Design an arm that carries one motor of a 5-inch quadcopter. The datum is the frame's centre, with the arm along +x. The motor's axis is at x = 124.8. It bolts on from below with M3 screws on 16 or 19 mm patterns, which may enter it by 3.5 mm, and its shaft end needs a 7.4 mm relief. Two plates, ending about 30 mm out, clamp the root with M3 screws at (21.5, −1.7) and (25.0, −13.1). Neighbouring roots begin at lines through the datum at 40.5 and −49.5 degrees. A 4 mm screw head at (14.1, −1.1) must stay clear. Thrust is 15 N upward, with at most 1.5 mm of rise; a hard landing gives 100 N, and crashes add side blows. A soft guard snaps over the motor end's upper edge. Its two hollow bosses, 7.5 mm wide, rise round the two outer motor screws, whose heads trap the bosses' 1.2 mm crowns against the arm. Mass is critical. Yearly need: 600.

Stiffness for little mass points to 7075-T6, 5 mm thick and hollowed from below. The upper face stays flat for the motor and the plate above. A groove leaves a 0.8 mm skin between two rails, and the blade widens toward the root with the bending moment. The stress is then about 30 MPa from the root to the narrowest place at 15 N, and 200 MPa at 100 N, against a yield near 500. The arm itself bends about 0.7 mm.

The motor pad has a 1.2 mm floor inside a rim. The two inner screws, M3 × 4, bear on it directly and enter the motor by 2.8 mm. The two outer ones also pass through the guard's 1.2 mm crowns, so they are M3 × 5 and enter by 2.6 mm. Without the guard they must be M3 × 4 too, since an M3 × 5 would enter by 3.8 mm, over the 3.5 mm allowed. Slots suit both patterns.

At the root, a finger and a toe reach the two neighbouring arms, so side blows bear on them and not on screw friction alone. The arm is routed from its underside, then turned over for a 0.5 mm bevel that the guard's lip closes on.

The part in CadQuery (millimetres):

```python
"""Arm. Front left and rear right."""

import math
import cadquery as cq

ARM_T = 5
MOTOR_X, MOTOR_Y = 81, 95
REACH = math.hypot(MOTOR_X, MOTOR_Y)
FRONT_POST = (26.2, 10.5)
STACK_LARGE = 30.5
MOTOR_PATTERNS = (16, 19)  # 22xx and 23xx motor bases, M3
SLOT_R, SLOT_L = sum(MOTOR_PATTERNS) / 4, (MOTOR_PATTERNS[1] - MOTOR_PATTERNS[0]) / 2
M3_CLOSE, M3_CLEAR = 3.1, 3.2
INNER_R = 1.1  # inside corners of arms and plates, for a 2 mm cutter
BLEND_R, BLEND_ANGLE = 9, 30  # hollow bends of an edge that turn by less than this angle
POINT_R, ARM_POINT_R = 0.3, 0.6  # blunts every point that is sharper than a right angle
HUB_SIDE = [(5, 22.6), (12.5, 25.6)]
ROOT_HEEL = [(32.8, 12.2), (27, 18)]
ROOT_GAP = 0.02  # between neighbouring roots, as cut; the anodising closes it
ROOT_FINGER, ROOT_TOE = 19, 29.5
ROOT_INSIDE = [(7, 18), (13, 11), (22.5, 6.6), (28, 5.5)]
BARB = [(-41.5, 4.1), (-43.2, 6.9), (-36.4, 7), (-31.5, 4.5)]
PAD = [(-11.8, 6.1), (-15.2, 10.3), (-6.3, 10.9), (-1.3, 8.3), (8, 13.2), (20.9, 12), (11.5, 6.3), (31, 0)]
RELIEF_AF = 7.4
KITE = [(9.2, 0), (11.6, 3), (23, 0)]
ARM_BEVEL = 0.5  # round its upper face; the guard's lip closes over it
ARM_SKIN = 0.8  # over groove and root
GROOVE = [(-93, 2.7), (-42, 1.9), (-31, 2.7), (-12.4, 4.6)]  # its rails taper with the bending moment
ROOT_HOLLOWS = [[(17.5, 10.2), (23, 7.6), (23.4, 14.5), (19.3, 17)], [(12, 14.2), (12.8, 24), (5.6, 21.1)]]
PAD_RIM = 1
PAD_FLOOR = 1.2  # the heads of the two inner motor screws, M3 x 4, bear on it, metal on metal; it is all the depth that the pad's openings have


def flipped(points):
    """The same points on the right side."""
    return [(x, -y) for x, y in points]


def whole(half):
    """A left half outline, drawn toward +X, closed by its mirror image; counter-clockwise."""
    return flipped(half) + [(x, y) for x, y in reversed(half) if y]


def along_arm(points):
    """Frame coordinates of the front left quarter, turned so that its arm lies along +X."""
    return [((x * MOTOR_X + y * MOTOR_Y) / REACH, (y * MOTOR_X - x * MOTOR_Y) / REACH) for x, y in points]


def corners(points):
    """Each corner of an outline, with the unit vectors that lead into it and out of it."""
    v = [cq.Vector(*p) for p in points]
    return [(b, (b - a).normalized(), (c - b).normalized()) for a, b, c in zip(v[-1:] + v, v, v[1:] + v[:1])]


def routed(points, opening=False, blunt=POINT_R):
    """A counter-clockwise outline as a cutter leaves it: round where the sheet has an inside corner, and blunt at its points."""
    outline = cq.Face.makeFromWires(cq.Wire.makePolygon([cq.Vector(*p) for p in points], close=True))
    for p, come, go in corners(points):
        corner = min(outline.Vertices(), key=lambda v: (v.Center() - p).Length)
        turn = math.degrees(come.getAngle(go))
        if (come.cross(go).z > 0) == opening:
            outline = outline.fillet2D(BLEND_R if turn < BLEND_ANGLE else INNER_R, [corner])
        elif round(turn) > 90:
            outline = outline.fillet2D(blunt, [corner])
    return outline.outerWire()


def extruded(wires, height):
    """Outlines raised from the XY plane."""
    return cq.Workplane("XY").newObject(wires).toPending().extrude(height)


def motor_slots(width):
    return (
        cq.Workplane("XY")
        .polarArray(SLOT_R, -45, 360, 4)
        .slot2D(SLOT_L + width, width)
        .extrude(ARM_T)
    )


def pad_openings():
    """The hexagon that clears a motor shaft's clip, and the kite that lightens the spike."""
    kite = routed(whole(KITE), opening=True)
    corner_r = RELIEF_AF / math.sqrt(3)
    angles = [math.radians(a) for a in range(30, 390, 60)]
    return (
        cq.Workplane("XY")
        .polyline([(corner_r * math.cos(a), corner_r * math.sin(a)) for a in angles])
        .close()
        .extrude(ARM_T)
        .edges("|Z")
        .fillet(INNER_R)
        .union(extruded([kite], ARM_T))
    )


ROOT_HOLES = along_arm([(STACK_LARGE / 2, STACK_LARGE / 2), FRONT_POST])


def arm_outline():
    blade = whole([(REACH + x, y) for x, y in BARB + PAD])
    seam = ROOT_GAP / 2
    finger = [(seam, HUB_SIDE[0][1]), (seam, ROOT_FINGER)]
    toe = [(ROOT_TOE, seam), (ROOT_HEEL[0][0], seam)]
    return routed(blade + along_arm([*reversed(HUB_SIDE), *finger, *ROOT_INSIDE, *toe, *ROOT_HEEL]), blunt=ARM_POINT_R)


def pad_hollow():
    """The pad within its rim, as far as the cutter reaches into the spikes."""
    pad = routed(whole(PAD))
    return pad.offset2D(-PAD_RIM - INNER_R)[0].offset2D(INNER_R)[0]


openings = pad_openings().union(motor_slots(M3_CLEAR))
under_pad = extruded([pad_hollow()], ARM_T - PAD_FLOOR)
hollows = [routed(points, opening=True) for points in (whole([(REACH + x, y) for x, y in GROOVE]), *map(along_arm, ROOT_HOLLOWS))]

result = (
    extruded([arm_outline()], ARM_T)
    .faces(">Z")
    .edges()
    .chamfer(ARM_BEVEL)
    .cut(extruded(hollows, ARM_T - ARM_SKIN))
    .cut(under_pad.translate((REACH, 0, 0)))
    .cut(openings.translate((REACH, 0, 0)))
    .pushPoints(ROOT_HOLES)
    .circle(M3_CLOSE / 2)
    .cutBlind(ARM_T)
)
```
